150 a year: the right wall of a hood over a soldering machine. Outer face at x 550; positions are (y from the hood's front, z from the bench).

It closes a 1.5 thick steel skin that forms front, roof and back: outside 0 to 660 deep, top at 850, upper edges rounded to 45. The base's top is at z 118. At x 535 it has M5 threads at y 60 and 630, and locating screw heads, 8.5 in diameter, at y 230 and 352.

- Door opening: y 209 to 576, z 208 to 752. Hinge screws M4 at y 592, z 309, 331, 629 and 651. The door weighs about 3 kg.
- Controller bracket: M4 at y 21 and 80, z 272 and 362, into a nut plate inside. It carries 2.6 kg, 129 out from the wall.
- Pendant hook: M4 at (78, 666).
- M4 studs inside: earth at (84, 235) and (165, 225), cable clip at (82, 155).
- Heater lead: grommet for a 16 hole at (212, 176).

A large flat wall with many holes is a laser job: 1.5 mm steel DC01, the same sheet as the skin, so that the two weld without burning through either. It fits inside the skin, with its upper corners rounded to 43.5, and is coated after welding.

One bend makes a foot 25 wide on the base. The foot has 6 mm holes for the M5 screws and 10 mm holes that drop over the locating heads, with 0.75 all round, so a heavy hood finds its place before any screw goes in.

Sheet this thin holds no thread. Hinge and hook holes are 5.4 for clinch nuts, and the three stud holes are 4 for clinch studs. The controller's holes are plain 4.5, since its nut plate spreads the load: 2.6 kg at 129 pulls the upper pair of screws with 25.5 × 129 / 90 = 37 N.

The wall has no hole without a screw, stud or lead to fill it: a spare one would stay open right through.

The model, in FreeCAD:

```python
"""Right hood side."""

import FreeCAD as App
import Part
from FreeCAD import Vector

UP = Vector(0, 0, 1)
LEFT = Vector(-1, 0, 0)
CLEAR = {3: 3.4, 4: 4.5, 5: 5.5, 6: 6.6, 8: 9}
SHEET = 1.5
BUSH_HOLE = 16
CLINCH_HOLE = 5.4


def grid(xs, ys):
    return [(x, y) for x in xs for y in ys]


def pair(half, middle=0):
    return middle - half, middle + half


def on_z(z, points):
    return [Vector(x, y, z) for x, y in points]


def on_x(x, points):
    return [Vector(x, y, z) for y, z in points]


HALF, DEPTH, TOP = 550, 660, 850
DECK = 118
HOOD_EARTHS = [(84, 235), (165, 225)]
HOOD_R, HOOD_FLANGE, HOOD_SCREWS = 45, 25, grid([535], (60, 630))
HOOD_PEGS = grid([535], (230, 352))
MAINS_CLIP = (82, 155)
DOOR_W = 367
DOOR_H = 544
DOOR_Z = 480
SIDE_HINGE_Y = 576
HINGE_Y = pair(160)
HINGE_SCREWS = grid([16], pair(11))
STATION_WALL_SCREWS = grid((21, 80), (272, 362))
HOOK_Y = 78
HOOK_SCREW_Z = 666
HEATER_HOLE = (212, 176)


def rounded(shape, r, middles):
    """Fillets the edges that have their middles at the given points."""
    edges = [e for e in shape.Edges if any(e.CenterOfMass.distanceToPoint(m) < 0.01 for m in middles)]
    return shape.makeFillet(r, edges)


def drill(points, way, d, depth):
    return [Part.makeCylinder(d / 2, depth, p, way) for p in points]


def side_door_spots(points):
    return [(SIDE_HINGE_Y - u, DOOR_Z + v) for u, v in points]


DOOR_HINGE_SCREWS = [(x, at + y) for at in HINGE_Y for x, y in HINGE_SCREWS]
FRAME_HINGE_SCREWS = [(-x, y) for x, y in DOOR_HINGE_SCREWS]

inside, middle, r = HALF - SHEET, HALF - SHEET / 2, HOOD_R - SHEET

# Bent sheet: flange on the deck and upright wall
section = Part.makePolygon([
    Vector(HALF - HOOD_FLANGE, SHEET, DECK),
    Vector(HALF, SHEET, DECK),
    Vector(HALF, SHEET, TOP - SHEET),
    Vector(inside, SHEET, TOP - SHEET),
    Vector(inside, SHEET, DECK + SHEET),
    Vector(HALF - HOOD_FLANGE, SHEET, DECK + SHEET),
    Vector(HALF - HOOD_FLANGE, SHEET, DECK),
])
part = Part.Face(section).extrude(Vector(0, DEPTH - 2 * SHEET, 0))
part = rounded(part, 2 * SHEET, [Vector(HALF, DEPTH / 2, DECK)])
part = rounded(part, SHEET, [Vector(inside, DEPTH / 2, DECK + SHEET)])
part = rounded(part, r, on_x(middle, grid((SHEET, DEPTH - SHEET), [TOP - SHEET])))

# Door opening
door_ys, door_zs = (SIDE_HINGE_Y - DOOR_W, SIDE_HINGE_Y), pair(DOOR_H / 2, DOOR_Z)
door = Part.makeBox(SHEET, DOOR_W, DOOR_H, Vector(inside, door_ys[0], door_zs[0]))
door = rounded(door, 1, on_x(middle, grid(door_ys, door_zs)))

holes = drill(on_x(HALF, side_door_spots(FRAME_HINGE_SCREWS) + [(HOOK_Y, HOOK_SCREW_Z)]), LEFT, CLINCH_HOLE, SHEET)
holes += drill(on_x(HALF, STATION_WALL_SCREWS), LEFT, CLEAR[4], SHEET)
holes += drill(on_x(HALF, HOOD_EARTHS + [MAINS_CLIP]), LEFT, 4, SHEET)
holes += drill(on_x(HALF, [HEATER_HOLE]), LEFT, BUSH_HOLE, SHEET)
holes += drill(on_z(DECK, HOOD_SCREWS), UP, 6, SHEET)
holes += drill(on_z(DECK, HOOD_PEGS), UP, 10, SHEET)

result = part.cut([door] + holes).removeSplitter()
Part.show(result)
```
